The housing of a pneumatic sprue gripper. It carries two jaws and a crosswise cylinder, and bolts to a robot. Datum: middle of the base; x along the cylinder, heights from the base.

- Two cylinder cups, 21.93 mm across and 18 mm long, on an axis at height 18.5, flush with end faces at x = ±22.5. Each has a tongue 8.9 mm wide and 1.5 mm long on its inner rim, toward the base.
- Cup pins: 3 mm, 24 long, across the thickness at x = ±19.5, height 13.5.
- A piston with seals 20.4 mm across passes between the cups.
- Jaws 12.1 mm thick, on 4 mm m6 pins at x = ±7, height 40. Their hubs reach 4.7 mm outward. Each jaw swings 20° open, and the tail of one reaches down between the cups into the piston.
- Bracket: M5 at x = ±15, height 5, in a broad face; or M5 in the base, 18 mm apart across the thickness, with a rib for a groove 10 to 6 mm wide, 2 deep.
- Switch slots: 5.2 mm mouth, 6.5 inside, 4.2 deep.
- Loads: 251 N outward on a cup, 515 N on a pivot.
- At most 50 mm wide, 28 thick. 3,000 a year.

The slot, the cylinder's keyhole, both switch grooves and the rib's groove all run along x, so one extruded section in 6061-T6 carries them. Lengths are sawn, milled and black anodised.

The base screws set the thickness: 25 mm leaves 1 mm outside each M5 thread.

The slot is 12.25 mm wide, which leaves cheeks of 6.4 mm. The keyhole is 21 mm, so the seals pass it untouched. A 22 mm seat, 18 mm deep, is bored from each end, and the 9 mm of keyhole left between them is the shoulder for both cups. A 9 mm keyway through that shoulder takes the tongues.

The pivot holes are 3.98 mm for a press fit in both cheeks. Because the section is open at the top, two M3 screws tie the cheeks, 27 mm apart at height 38.1. That leaves 0.3 mm between a screw and a jaw's hub. The nose slopes in at 30° from height 33.5.

The model, in build123d:

```python
"""Body. Origin in the middle of the base; x along the cylinder, y the height, +z the marked face."""

import math
from build123d import *

BODY_W, BODY_T, BODY_H = 45, 25, 44.5
NOSE_FROM, NOSE_ANGLE, NOSE_R = 33.5, 30, 2
DIE_R = 0.4  # outer corners of the extrusion
SLOT_W, SLOT_LEAD = 12.25, 0.4  # leaves the anodised jaws 0.1 of side play
CYLINDER_AT, SEAT_D = 18.5, 22
KEYHOLE_D = 21  # left between the seats as the caps' shoulder; the piston's seals pass it untouched
KEYWAY_W, KEYWAY_L, KEYWAY_FLOOR = 9, 18, 11.1  # through the shoulder, opposite the slot, for the caps' tongues; floor: from the axis
LEAD, EDGE = 0.3, 0.2  # lead-ins, and broken edges
SENSOR_AT, SENSOR_MOUTH, SENSOR_W, SENSOR_DEPTH, SENSOR_LIP = 31.5, 5.2, 6.5, 4.2, 1
KEY_MOUTH, KEY_FLOOR, KEY_DEPTH = 10, 6, 2  # locating groove in the base
M5 = 5
M5_CORE = 4.2
SIDE_PITCH, SIDE_AT, SIDE_THREAD = 30, 5, 7
BASE_PITCH, BASE_THREAD, BASE_DRILL, DRILL_POINT = 18, 8, 9.4, 140
PIVOT_PITCH, PIVOT_AT = 14, 40
PIVOT_SEAT_D = 3.98
CAP_PIN_PITCH, CAP_PIN_AT = 39, 13.5
CAP_PIN_D = 3
SCREW_PITCH, SCREW_AT = 27, 38.1
M3 = 3
M3_CLEAR = 3.2
COUNTERBORE_D, COUNTERBORE_DEPTH = 6, 3.4
CAP_L = 18


def pair(pitch, height):
    return [(-pitch / 2, height), (pitch / 2, height)]


NOSE_W = BODY_W - 2 * (BODY_H - NOSE_FROM) * math.tan(math.radians(NOSE_ANGLE))


def rounded_line(corners, close=False):
    """A polyline through (x, y, corner radius)."""
    bends = corners if close else corners[1:-1]
    return FilletPolyline(*[c[:2] for c in corners], radius=[c[2] for c in bends], close=close)


def body_section(keyhole_d=KEYHOLE_D, slot_w=SLOT_W, slot_lead=SLOT_LEAD):
    """The extrusion's section: x across the thickness, y the height."""
    face = BODY_T / 2
    lip, floor = face - SENSOR_LIP, face - SENSOR_DEPTH
    groove = [(face, SENSOR_MOUTH / 2, DIE_R), (lip, SENSOR_MOUTH / 2, DIE_R), (lip, SENSOR_W / 2, DIE_R / 2), (floor, SENSOR_W / 2, DIE_R / 2)]
    half = [
        (KEY_FLOOR / 2, KEY_DEPTH, DIE_R), (KEY_MOUTH / 2, 0, DIE_R), (face, 0, DIE_R),
        *[(x, SENSOR_AT - y, r) for x, y, r in groove],
        *[(x, SENSOR_AT + y, r) for x, y, r in reversed(groove)],
        (face, BODY_H, NOSE_R), (slot_w / 2 + slot_lead, BODY_H, 0), (slot_w / 2, BODY_H - slot_lead, 0), (slot_w / 2, CYLINDER_AT, 0),
    ]
    with BuildSketch() as section:
        with BuildLine():
            rounded_line(half + [(-x, y, r) for x, y, r in reversed(half)], close=True)
        make_face()
        with Locations((0, CYLINDER_AT)):
            Circle(keyhole_d / 2, mode=Mode.SUBTRACT)
    return section.sketch


marked, plain = Plane.XY.offset(BODY_T / 2), Plane(origin=(0, 0, -BODY_T / 2), x_dir=(1, 0, 0), z_dir=(0, 0, -1))
section = Plane.ZY * body_section()
with BuildPart() as body:
    extrude(section, amount=BODY_W / 2, both=True)

    # Nose slopes, with the slot's lead-in carried down them
    with BuildSketch():
        Polygon((BODY_W / 2, NOSE_FROM), (BODY_W / 2, BODY_H), (NOSE_W / 2, BODY_H), align=None)
        mirror(about=Plane.YZ)
    extrude(amount=BODY_T / 2, both=True, mode=Mode.SUBTRACT)
    for side in (-1, 1):
        along = Vector(side * (NOSE_W - BODY_W) / 2, BODY_H - NOSE_FROM, 0)
        with BuildSketch(Plane(origin=(side * BODY_W / 2, NOSE_FROM, 0), x_dir=(0, 0, 1), z_dir=along)):
            with Locations(*pair(SLOT_W, 0)):
                RegularPolygon(SLOT_LEAD, 4)
        extrude(amount=BODY_H / 2, both=True, mode=Mode.SUBTRACT)

    # Broken edges round both end faces
    with BuildSketch(Plane.XZ):
        with GridLocations(BODY_W, BODY_T, 2, 2):
            RegularPolygon(EDGE, 4)
    extrude(amount=-SENSOR_AT, mode=Mode.SUBTRACT)
    with BuildSketch():
        with Locations(*pair(BODY_W, 0)):
            RegularPolygon(EDGE, 4)
    extrude(amount=BODY_T / 2, both=True, mode=Mode.SUBTRACT)

    # Cap seats
    for side in (-1, 1):
        with Locations(Plane(origin=(side * BODY_W / 2, CYLINDER_AT, 0), z_dir=(side, 0, 0))):
            CounterSinkHole(SEAT_D / 2, SEAT_D / 2 + EDGE, CAP_L, 90)

    # Keyway for the caps' tongues
    with BuildSketch(Plane.XZ.offset(KEYWAY_FLOOR - CYLINDER_AT)):
        SlotOverall(KEYWAY_L, KEYWAY_W)
    extrude(amount=-KEYWAY_FLOOR, mode=Mode.SUBTRACT)

    # Holes from the marked face
    with Locations(marked):
        with Locations(*pair(PIVOT_PITCH, PIVOT_AT)):
            CounterSinkHole(PIVOT_SEAT_D / 2, PIVOT_SEAT_D / 2 + LEAD, BODY_T, 90)
        with Locations(*pair(CAP_PIN_PITCH, CAP_PIN_AT)):
            CounterSinkHole(CAP_PIN_D / 2, CAP_PIN_D / 2 + LEAD, BODY_T, 90)
        with Locations(*pair(SCREW_PITCH, SCREW_AT)):
            CounterBoreHole(M3_CLEAR / 2, COUNTERBORE_D / 2, COUNTERBORE_DEPTH, BODY_T / 2)
        with Locations(*pair(SIDE_PITCH, SIDE_AT)):
            CounterSinkHole(M5 / 2, M5 / 2 + EDGE, SIDE_THREAD, 90)

    # Holes from the plain face
    with Locations(plain):
        with Locations(*pair(PIVOT_PITCH, -PIVOT_AT)):
            CounterSinkHole(PIVOT_SEAT_D / 2, PIVOT_SEAT_D / 2 + LEAD, BODY_T / 2, 90)
        with Locations(*pair(CAP_PIN_PITCH, -CAP_PIN_AT)):
            CounterSinkHole(CAP_PIN_D / 2, CAP_PIN_D / 2 + LEAD, BODY_T / 2, 90)
        with Locations(*pair(SCREW_PITCH, -SCREW_AT)):
            Hole(M3 / 2, BODY_T / 2)
        with Locations(*pair(SIDE_PITCH, -SIDE_AT)):
            CounterSinkHole(M5_CORE / 2, M5_CORE / 2 + LEAD, BODY_T, 90)

    # Tapped holes in the base
    point = M5_CORE / 2 / math.tan(math.radians(DRILL_POINT / 2))
    with Locations(Plane.XZ):
        with Locations((0, -BASE_PITCH / 2), (0, BASE_PITCH / 2)):
            CounterSinkHole(M5 / 2, M5 / 2 + EDGE, BASE_THREAD, 90)
            Hole(M5_CORE / 2, BASE_DRILL)
            with Locations((0, 0, -BASE_DRILL - point / 2)):
                Cone(0, M5_CORE / 2, point, mode=Mode.SUBTRACT)

result = body.part
```
